- Receives a plug-in drone arm at the end of a fixed spar. 1,200 a year.
- Positions run along the socket's axis from the drone's centre.
- Spar: 32 mm tube with a 29 mm bore, ending at 297.
- Arm spigot: 25 mm, sliding fit, stopping on its tip at 257. It bears at 259-275 and from 299 outward, with an O-ring at 316.
- Behind the stop sits an 18 mm electrical socket, 17 mm long, held by an M4 screw from below at 248.
- A sprung lock pin with an M10x1 body enters from below at 309. Its shoulder seats 19 mm from the axis.
- A 4 mm dowel at 302 keys the spigot, from the left or the right according to the rotor's direction.
- A plastic shell surrounds it with a 43 mm hole and shifts by about 1 mm. Its end face crosses the axis at 325, leaning back 14° at the top; a rubber lip there must slide on this part.
- Load: 98 N upward at 775. Rain and spray.

Nearly every interface is round and on one axis, so this is a turned part, with the cross holes and slanted end drilled and milled afterwards. 6061-T6, anodised, suits the wet.

The tail is 28.7 mm across and 58 mm long, leaving 0.15 mm all round for adhesive in the spar. The head is 39.8 mm: it butts on the spar's end, gives the lock pin 6.5 mm of thread, and leaves 1.6 mm a side in the shell's hole.

The 25 mm bore ends in a step to 18 mm at 257, which is the arm's stop. A short cone at the mouth leads the O-ring in.

The outer bearing pushes up with about 1,170 N, 12.5 mm outside the head's shoulder. That puts 15 N m on the tail's 1.85 mm wall, about 15 MPa.

The dowel hole goes through both sides, so one sleeve serves either rotor direction. The end is cut at 14° and stands 5 mm proud of the shell, so the lip always has metal to slide on.

The part in OpenSCAD (millimetres):

```openscad
// Socket sleeve. The H8 bore for an arm's spigot, with a lead-in for its seal, a port for the lock pin, and a hole on either side for the key.

$fn = 96;
eps = 0.01;

glue_gap = 0.15;  // all round each bonded seat, so that raw tube fits at either limit
socket_r = 325;
bevel = 14;
spar_d = 32;
spar_wall = 1.5;
sleeve_d = 39.8;
sleeve_head = 297;
sleeve_from = 239;
socket_screw_x = 248;
sleeve_proud = 5;
spigot_d = 25;
spigot_l = 68;
plug_d = 18;
dowel_fit = 3.98;
key_x = 302;
lock_x = 309;
lock_seat = 19;
lock_thread = 10;
lock_spot = 14;

sleeve_tail = spar_d - 2 * (spar_wall + glue_gap);
sleeve_stop = socket_r - spigot_l;
sleeve_mouth = socket_r - 5;
sleeve_end = socket_r + sleeve_proud + 6;

// (radius, length) points
sleeve_outside = [
    [sleeve_tail / 2 - 0.5, sleeve_from],
    [sleeve_tail / 2, sleeve_from + 0.5],
    [sleeve_tail / 2, sleeve_head],
    [sleeve_d / 2 - 0.5, sleeve_head],
    [sleeve_d / 2, sleeve_head + 0.5],
    [sleeve_d / 2, sleeve_end]
];
sleeve_bore = [
    [spigot_d / 2 + 0.75, sleeve_end],
    [spigot_d / 2 + 0.75, sleeve_mouth + 2],
    [spigot_d / 2, sleeve_mouth],
    [spigot_d / 2, sleeve_stop],
    [plug_d / 2, sleeve_stop],
    [plug_d / 2, sleeve_from]
];

// A solid of revolution about the x axis from (radius, length) points.
module turned(points) {
    rotate([0, 90, 0])
        rotate_extrude()
            polygon(points);
}

// Everything beyond the bevelled end face.
module beyond_end_face() {
    translate([socket_r + sleeve_proud, 0, 0])
        rotate([0, -bevel, 0])
            translate([0, -sleeve_d, -sleeve_d])
                cube([sleeve_d, 2 * sleeve_d, 2 * sleeve_d]);
}

// The lock pin's port, with a flat spot for its seat.
module lock_port() {
    translate([lock_x, 0, -sleeve_d / 2 - eps]) {
        cylinder(d = lock_thread, h = 12 + eps);
        cylinder(d = lock_spot, h = sleeve_d / 2 - lock_seat + eps);
    }
}

difference() {
    turned(concat(sleeve_outside, sleeve_bore));

    beyond_end_face();
    lock_port();

    // key holes, one on either side
    translate([key_x, 0, 0])
        rotate([90, 0, 0])
            cylinder(d = dowel_fit, h = 2 * sleeve_d, center = true);

    // socket screw
    translate([socket_screw_x, 0, -sleeve_d])
        cylinder(r = 2, h = sleeve_d);
}
```
